At the head of a stacker's mast, a bent tie joins the two outer rails. On each side two M8 cap screws go through the tie's flank, which is 10 mm thick and 55 mm high, into the rail. I want one outer piece per side under both screw heads, so that they clamp the tie over an area and not at two spots.

Take the rail's centre line and the tie's mid-height as datum. The screws lie 18 mm before and behind that centre line, at mid-height. They are 25 mm long and should keep at least 9 mm of thread in the rail's 15 mm web. Nothing else stands outside the tie there. Behind the mast the lift carriage's plate runs up and down past the tie: its near face is 120 mm behind the centre line, and it reaches 10 mm further out than the tie's flank. The truck works indoors. Yearly need: 600.

Screw length sets the thickness: 25 − 10 − 9 leaves 6 mm. At that size S235 is stiff enough to join two heads 36 mm apart, and a laser-cut blank, tumbled and powder-coated, needs no further work but masking: the face that lies on the tie and a 16 mm round under each screw head stay bare, as paint there would creep and slacken the screws.

The part is a plain plate, 70 mm long and 44 mm high, so it stays inside the tie's 55 mm. It has two 9 mm holes and ends 17 mm beyond each, almost two hole diameters from centre to edge.

Its rear end lies 18 + 17 = 35 mm behind the centre line, which leaves 120 − 35 = 85 mm to the passing carriage plate, where a finger needs 25. A tail that ran on to 108 mm would leave only 12 mm, a finger trap, and would clamp nothing. The outline is the same above and below mid-height, so one part serves both sides of the truck.

The model, in build123d:

```python
"""Mast horn. The rail's centre line is at y = -205 and the tie's mid-height at z = 0; the front is toward -y."""

import math
from build123d import *

MAST_Y = -205
HORN_T, HORN_BOLTS = 6, (MAST_Y + 18, MAST_Y - 18)
HORN = [(-240, 22, 6), (-170, 22, 6)]  # upper corners, 17 beyond each hole; a tail past y = -110 would trap fingers against the carriage plate
CLEARANCE = {3: 3.4, 4: 4.5, 5: 5.5, 6: 6.6, 8: 9, 10: 11, 12: 13.5, 16: 17.5}
CUT = Mode.SUBTRACT


def outline(points):
    """A face through the points (u, v), with a corner radius as an optional third value."""
    ends, edges = [], []
    for before, here, after in zip(points[-1:] + points[:-1], points, points[1:] + points[:1]):
        corner, radius = Vector(*here[:2]), here[2] if len(here) > 2 else 0
        back, on = (Vector(*before[:2]) - corner).normalized(), (Vector(*after[:2]) - corner).normalized()
        half = math.radians(back.get_angle(on)) / 2
        reach = radius / math.tan(half)
        ends.append((corner + back * reach, corner + (back + on).normalized() * radius * (1 / math.sin(half) - 1) if radius else None, corner + on * reach))
    for (start, middle, end), following in zip(ends, ends[1:] + ends[:1]):
        if middle is not None:
            edges.append(Edge.make_three_point_arc(start, middle, end))
        edges.append(Edge.make_line(end, following[0]))
    face = Face(Wire(edges))
    return face if face.normal_at().Z > 0 else -face


def pierce(places, diameter):
    with Locations(*places):
        Circle(diameter / 2, mode=CUT)


with BuildPart() as horn:
    with BuildSketch(Plane.YZ):
        add(outline(HORN + [(y, -z, r) for y, z, r in HORN[::-1]]))
        pierce([(y, 0) for y in HORN_BOLTS], CLEARANCE[8])
    extrude(amount=HORN_T / 2, both=True)

result = horn.part
```
